Cold drawers lose their chill through the gap round each drawer front. This ring seals one closed front against the frame, and must not make the drawer hard to shut. Sizes in mm; depths from the front's back face.

- Front: a plug 152 x 46, corners R2, stands 6 out of its back. Round the plug runs a groove 0.7 deep and 2.5 wide, starting 1.2 from the back face. The ring is held there.
- Frame: flat face at depth 1 when shut, with an opening of 160 x 54, corners R6, centred on the plug.
- Stop strips on the front's back begin 83.2 either side of the middle.
- Magnets hold the drawer shut; the seal may push back with 2 N at most.
- No rubbing in the opening as the drawer slides.
- 4 to 40 °C, condensate, 70% ethanol.
- 900 a year.

A seal squeezed between front and frame would fight the magnets, so this one bends. A thin lip reaches 6 mm out from the plug, crosses the 4 mm gap and laps the frame's face by 2 mm. Drawn free, its tip reaches 0.8 mm beyond that face, so closing bends it by that much. The tip is 0.6 mm thick in a 1 mm gap and is never crushed. I expect about 1 N all round, still to be tested.

The lip grows from a sleeve 1.2 mm thick, which stays 2.8 mm clear of the opening's edge. Inside the sleeve a bead 2.8 mm wide is pinched in the 2.5 mm groove. To get there the ring stretches over the plug by little more than 1%.

Silicone of 40 Shore A stays soft at 4 °C and withstands ethanol. A closed ring with this lip is not a stock section, and 900 a year justify a mould. It parts at the lip's front edge, away from the frame, so no flash lies on the sealing face.

The part in OpenSCAD (millimetres):

```openscad
// Seal. A lip that lies on the frame's face, and rubs nowhere; it is drawn free, into the frame and its groove's flank

$fn = 96;

OPENING_W = 160;
OPENING_H = 54;
OPENING_R = 6;
PLUG_PLAY = 4;
// the seal's sleeve, and its bead in the plug's groove
SEAL_T = 1.2;
SEAL_H = 4;
BEAD = 0.7;
// it laps the opening by 2, and the frame's face bends it by 0.8
LIP_L = 6;
LIP_RISE = 1.2;
LIP_ROOT = 0.8;
LIP_TIP = 0.6;

PLUG_R = OPENING_R - PLUG_PLAY;
LIP_SLOPE = (LIP_RISE + LIP_TIP - LIP_ROOT) / (LIP_L - SEAL_T);
eps = 0.1;

// A convex rounded block; its flank is a list of [distance out from the plug, z], from the bottom up
module block(flank) {
    hull()
        for (x = [-1, 1], y = [-1, 1])
            translate([x * (OPENING_W / 2 - OPENING_R), y * (OPENING_H / 2 - OPENING_R), 0])
                rotate_extrude()
                    polygon(concat(
                        [[0, flank[0][1]]],
                        [for (p = flank) [PLUG_R + p[0], p[1]]],
                        [[0, flank[len(flank) - 1][1]]]
                    ));
}

module lip() {
    difference() {
        block([[SEAL_T, 0], [LIP_L, LIP_RISE], [LIP_L, LIP_RISE + LIP_TIP]]);
        // the lip's sloping top, from within the sleeve to past the tip
        block([
            [0, LIP_ROOT - SEAL_T * LIP_SLOPE],
            [LIP_L + eps, LIP_RISE + LIP_TIP + eps * LIP_SLOPE],
            [LIP_L + eps, SEAL_H]
        ]);
    }
}

module seal() {
    difference() {
        union() {
            lip();
            block([[SEAL_T, 0], [SEAL_T, SEAL_H]]);
        }
        // the plug, below the bead
        block([[0, -eps], [0, LIP_RISE]]);
        // the groove's floor, inside the bead
        block([[-BEAD, -2 * eps], [-BEAD, SEAL_H + eps]]);
    }
}

seal();
```
